Design the front cover of a boat's thrust bearing. The jet pushes its shaft forward, so the cover carries the whole push.

Datum: the bearing's front face; distances run forward.
- The housing's bore is 90 mm and goes on to 5 mm, where its flat front face, 140 mm across, begins.
- The bearing's outer ring is 90 mm outside and must be held at 0 with no gap.
- Thrust is 24 kN, from the outer ring.
- Four M10 screws on a 112 mm circle pass through cover and housing into the hull.
- A coupling nose of 58 mm turns in the middle at 3,800 rpm. A 58 × 72 × 8 mm oil seal must run true on it, between 6 and 14.
- Oil inside, damp engine room air outside.
- 24 a year.

The thrust path decides the shape. A spigot reaches down the housing's bore to the outer ring, nominally 5 mm away. Cut to just that length it wouldn't surely hold the ring: bearing widths vary by some tenths of a millimetre, which leaves a gap or keeps the flange from seating. So the spigot is turned 5.5 mm long, and at fitting it is faced to the depth measured from the housing's face to the ring, plus 0.02 to 0.05 mm. Its land presses on the ring with about 13 MPa at 24 kN. From there a 10 mm flange passes the push to the four screws, 6 kN each. Bending is the hard case: 24,000 × 15 / 2π = 57,000 N mm turns a ring section that is 23 × 10 mm beside a screw hole. That gives about 150 MPa, against a yield of about 275.

The spigot is 89.95 mm across, 0.05 mm under the bore. It centres the cover, and with it the 72 mm seal bore that goes right through. Spigot and seal bore are turned on one axis, so the lip runs true on the nose.

Aluminium 6061-T6 bar is strong enough and cuts quickly. The rim matches the housing at 140 mm, and the screw holes are 11 mm. Anodising guards it against damp air. Sealing compound under the flange keeps the oil in.

CAD program (FreeCAD, mm):

```python
"""Bearing cap. Its spigot enters the housing's bore: it centres the front oil seal on the shaft, and takes the jet's thrust from the outer ring.

z = 0 is the cap's front face and z runs aft, so the bearing's front face lies at z = 15. The spigot is drawn as turned, 0.5 longer, before it is faced to fit.
"""

import math

import FreeCAD as App
import Part
from FreeCAD import Vector

HOUSING_D = 140
HOUSING_BOLT_R = 56
CAP_T = 15
CAP_SPIGOT = 5
SPIGOT_STOCK = 0.5  # faced off at fitting, to the measured depth plus 0.02 to 0.05; the chamfers are deeper by as much
THRUST_BEARING = (40, 90, 50.5)
CAP_SEAL = (58, 72, 8)
PILOT_PLAY = 0.05
CLEAR = {3: 3.2, 6: 6.6, 8: 9, 10: 11, 12: 13.5, 16: 17.5}


def sin(angle):
    return math.sin(math.radians(angle))


def cos(angle):
    return math.cos(math.radians(angle))


def polar(r, angle, centre=(0, 0)):
    return centre[0] + r * cos(angle), centre[1] + r * sin(angle)


def circle_of(r, count, start=0):
    return [polar(r, start + 360 * k / count) for k in range(count)]


def half_section(profile):
    """The face of a turned shape, from (radius, z) points."""
    points = [Vector(r, 0, z) for r, z in profile]
    return Part.Face(Part.makePolygon(points + points[:1]))


def bores(points, diameter, z0, z1):
    return [Part.makeCylinder(diameter / 2, z1 - z0, Vector(x, y, z0)) for x, y in points]


HOUSING_BOLTS = circle_of(HOUSING_BOLT_R, 4, 45)

bore, spigot, rim, flange = CAP_SEAL[1] / 2, (THRUST_BEARING[1] - PILOT_PLAY) / 2, HOUSING_D / 2, CAP_T - CAP_SPIGOT
cap = half_section([(bore, 1), (bore + 1, 0), (rim - 1, 0), (rim, 1), (rim, flange - 1), (rim - 1, flange), (spigot, flange), (spigot, CAP_T - 0.5), (spigot - 0.5 - SPIGOT_STOCK, CAP_T + SPIGOT_STOCK),
                    (bore + 1 + SPIGOT_STOCK, CAP_T + SPIGOT_STOCK), (bore, CAP_T - 1)]).revolve(Vector(0, 0, 0), Vector(0, 0, 1), 360)
cap = cap.cut(bores(HOUSING_BOLTS, CLEAR[10], 0, flange))

result = cap
Part.show(result)
```
